A mobile lifting machine stands on four screw jacks while it works. Each jack needs a support at a corner of the steel deck.

- The deck is 25 mm thick. Its corner is cut off at 45°, leaving a flat edge 57 mm long.
- The jack has an M16 screw. Its axis stands plumb, 85 mm out from the middle of that flat, where its 80 mm foot clears the swivelling casters.
- A thin M16 nut, 24 mm across flats, locks the screw from above. The jack's collar comes up against the support from below.
- Nothing may stand above the deck's top face except the screw and nut.
- Worst load: 3.7 kN upward along the jack, when an uneven floor leaves the machine on two opposite jacks.
- Used indoors, where feet and hands knock against it.
- 240 a year.

The jack pushes up 85 mm outside the deck, so this is a short cantilever. I cut it from 20 mm S235 plate and weld it to the deck's edge.

At the root, 3,700 N × 85 mm on a section 50 × 20 mm gives 94 MPa, well below the yield of 225 MPa at this thickness. The width of 50 mm fits on the 57 mm flat. With its top level with the deck, the 20 mm plate leaves 5 mm of the deck's edge below it for a weld.

The outer end is a 25 mm radius round the jack's axis. It leaves 17 mm of steel round the thread and no corner to catch a foot. The M16 thread goes right through, so the lug itself is the jack's nut, with 20 mm of engagement. It is tapped after welding, so heat and spatter cannot spoil it. The laser-cut edges are tumbled.

The model, in build123d:

```python
"""Jack lug."""

import math
from build123d import *

def shifted(point, by):
    return (point[0] + by[0], point[1] + by[1])


def polar(point, length, angle):
    return shifted(point, (length * math.cos(math.radians(angle)), length * math.sin(math.radians(angle))))


def heading(a, b):
    return math.degrees(math.atan2(b[1] - a[1], b[0] - a[0]))


M16 = 16
LUG_W, LUG_T, LUG_REACH = 50, 20, 85


def outline(*corners):
    """A closed outline drawn anticlockwise round corners (x, y) and circles (x, y, r); a hollow corner has r < 0."""
    corners = [(*c, 0)[:3] for c in corners]
    after = corners[1:] + corners[:1]
    normals = [heading(a, b) - 90 + math.degrees(math.asin((a[2] - b[2]) / math.dist(a[:2], b[:2]))) for a, b in zip(corners, after)]
    with BuildSketch() as sketch:
        with BuildLine():
            for a, b, before, normal in zip(corners, after, normals[-1:] + normals, normals):
                turn = (normal - before) % 360 - 360 * (a[2] < 0)
                if a[2]:
                    ThreePointArc(*(polar(a, a[2], before + turn * part) for part in (0, 0.5, 1)))
                Line(polar(a, a[2], normal), polar(b, b[2], normal))
        make_face()
    return sketch.sketch


with BuildPart() as part:
    extrude(outline((0, -LUG_W / 2), (LUG_REACH, 0, LUG_W / 2), (0, LUG_W / 2)), LUG_T)
    with Locations((LUG_REACH, 0)):
        Hole(M16 / 2)

result = part.part
```
